- Heated floor of a garment steamer's boiler, 2,000 W into 35 mm of water.
- Datum: centre of the wet face; z up, in mm.
- Two bought 8 mm tubular elements: 1,200 W on radius 35.5 and 800 W on radius 24.5, each an open ring with its gap toward -y. Their ends bend down at R 13 to terminals below.
- Steam chamber on top: 116 across, six 3.5 screws from below on radius 52.5; silicone gasket 87.8 to 96.6 across, 2 thick.
- On the dry side: thermostat with a 16 face and two M3 at 24 pitch, opening at 130 °C; 240 °C fuse on one M3; earth lug on M4.
- If the boiler runs dry, the thermostat must act first and the fuse must survive.
- Hard water. No screw hole may leak.
- Quantity: 200,000 a year.

Heat has to pass from the elements to the water with little resistance, so I die-cast A380 aluminium round them. Both rings lie 7.5 mm below the wet face, which leaves 3.5 mm of metal above them, and a bead covers them by 2.8 mm below. The plate itself is 4 mm thick.

The thermostat sits inside the inner ring, 6 mm off centre toward its closed side, where a dry boiler heats up first. The fuse lies toward the rings' gap, which stays cooler.

A 4 mm plate is too thin for blind threads, so bosses rise 7 to 7.5 mm into the water over each tapped hole. At least 2 mm of metal stays above the drill's point, so none can leak.

The gasket lies in a groove 1.5 mm deep and is squeezed by 0.5 mm when the flanges meet. Only the four threads are machined after casting.

CAD program (CadQuery, mm):

```python
"""Heater casting."""

from math import cos, radians, sin, tan
import cadquery as cq

FLANGE_R = 58
CASTING_T = 4
RING_SCREWS = [(52.5 * cos(radians(a)), 52.5 * sin(radians(a))) for a in range(15, 360, 60)]
HEATER_GROOVE = 1.5
OUTER_RING, INNER_RING = (35.5, 38), (24.5, 54)  # radius and half the gap in degrees: 1200 W and 800 W, both 24 W/cm2
ELEMENT_D, ELEMENT_Z, ELEMENT_BEND, ELEMENT_LEG, ELEMENT_COVER = 8, -7.5, 13, 9, 2.8
THERMOSTAT_Y, FUSE_SCREW, EARTH_SCREW = 6, (0, -12), (0, -25)  # the thermostat lies by the inner ring, the fuse toward the rings' cool gap
THERMOSTAT_SCREWS = [(-12, THERMOSTAT_Y), (12, THERMOSTAT_Y)]
CLEARANCE_HOLE = 4


def lean(depth, degrees=1):
    return abs(depth) * tan(radians(degrees))


def turned(*points):
    """An outline of (radius, z) revolved about z."""
    return cq.Workplane("XZ").polyline(points).close().revolve(360, (0, 0, 0), (0, 1, 0))


def peg(d, z0, z1, draft=1):
    """A boss or hole that is d across at z0 and narrows toward z1."""
    return turned((0, z0), (d / 2, z0), (d / 2 - lean(z1 - z0, draft), z1), (0, z1))


def block(x, y, z0, z1, radius=0, draft=1):
    """A pad or pocket that is x by y at z0 and narrows toward z1."""
    sections = []
    for z, less in ((z0, 0), (z1, lean(z1 - z0, draft))):
        section = cq.Sketch().rect(x - 2 * less, y - 2 * less)
        if radius:
            section = section.vertices().fillet(radius - less).reset()
        sections.append(section.moved(cq.Location((0, 0, z))))
    return cq.Workplane("XY").placeSketch(*sections).loft(ruled=True)


RINGS = (OUTER_RING, INNER_RING)
LEG_END = ELEMENT_Z - ELEMENT_BEND - ELEMENT_LEG
TAPPED = [(p, 3, 7.5) for p in (*THERMOSTAT_SCREWS, FUSE_SCREW)] + [(EARTH_SCREW, 4, 8)]  # place, thread, depth drilled


def element_end(loop, side):
    """Where an element's ring ends, which way it runs there, and where its leg comes down."""
    r, gap = loop[0], radians(loop[1])
    end = cq.Vector(side * r * sin(gap), -r * cos(gap), ELEMENT_Z)
    way = cq.Vector(-side * cos(gap), -sin(gap), 0)
    return end, way, end + way * ELEMENT_BEND - cq.Vector(0, 0, ELEMENT_BEND)


def make_element(loop):
    """Its cold pins reach halfway round the bends."""
    (end0, _, leg0), (end1, way1, leg1) = [element_end(loop, side) for side in (-1, 1)]
    foot0, foot1 = [cq.Vector(leg.x, leg.y, LEG_END) for leg in (leg0, leg1)]
    path = cq.Wire.assembleEdges([
        cq.Edge.makeLine(foot0, leg0),
        cq.Edge.makeTangentArc(leg0, cq.Vector(0, 0, 1), end0),
        cq.Edge.makeThreePointArc(end0, cq.Vector(0, loop[0], ELEMENT_Z), end1),
        cq.Edge.makeTangentArc(end1, way1, leg1),
        cq.Edge.makeLine(leg1, foot1),
    ])
    element = cq.Workplane("XY", origin=foot0.toTuple()).circle(ELEMENT_D / 2).sweep(path)
    for leg in (leg0, leg1):
        element = element.union(block(6.3, 0.8, LEG_END, LEG_END - 8, draft=0).translate((leg.x, leg.y, 0)))  # 6.3 x 0.8 tabs
    return element


def casting_body():
    half = ELEMENT_D / 2 + ELEMENT_COVER
    inner, outer, low = INNER_RING[0] - half, OUTER_RING[0] + half, ELEMENT_Z - half
    bead = (
        cq.Sketch()
        .polygon([(inner - 0.2, -3), (inner + 0.4, low), (outer - 0.4, low), (outer + 0.2, -3), (inner - 0.2, -3)])
        .vertices("<Y")
        .fillet(half - 0.8)
        .reset()
    )
    body = cq.Workplane("YZ").placeSketch(bead).revolve(360, (0, 0, 0), (0, 1, 0))
    body = body.cut(block(26, 50, low - 1, 0, draft=3).translate((0, -outer + 10, 0)))
    for loop in RINGS:  # bosses round the bends and legs
        for side in (-1, 1):
            _, way, leg = element_end(loop, side)
            place = cq.Location(cq.Plane((leg.x, leg.y, 0), way, (0, 0, 1))) * cq.Location((-2.5, 0, 0))
            boss = block(2 * half + 5, 2 * half, -3, leg.z - 1.5, half - 0.1, 2.5)
            body = body.union(cq.Workplane(obj=boss.val().moved(place)))
    body = body.union(turned((0, 0), (41.3, 0), (41.5, -HEATER_GROOVE), (48.9, -HEATER_GROOVE), (49.1, 0), (FLANGE_R, 0), (FLANGE_R - 0.2, -CASTING_T), (0, -CASTING_T)))
    for place, size, depth in TAPPED:
        body = body.union(peg(size + 4, 0, depth - 0.5, 4).translate((*place, 0)))
    for place in RING_SCREWS:
        body = body.cut(peg(CLEARANCE_HOLE + 0.6, -CASTING_T, 0, 4.5).translate((*place, 0)))
    return body.cut(block(30, 4, -CASTING_T, 0, draft=1.5).translate((0, FLANGE_R + 0.4, 0)))  # flat where the gate is trimmed


casting = casting_body()
for loop in RINGS:
    casting = casting.cut(make_element(loop))
for place, size, depth in TAPPED:
    core, end = 0.415 * size, depth - CASTING_T
    hole = turned((0, -CASTING_T), (size / 2, -CASTING_T), (size / 2, end - 1.2), (core, end - 1.2), (core, end), (0, end + 0.6 * core))
    casting = casting.cut(hole.translate((*place, 0)))

result = casting
```
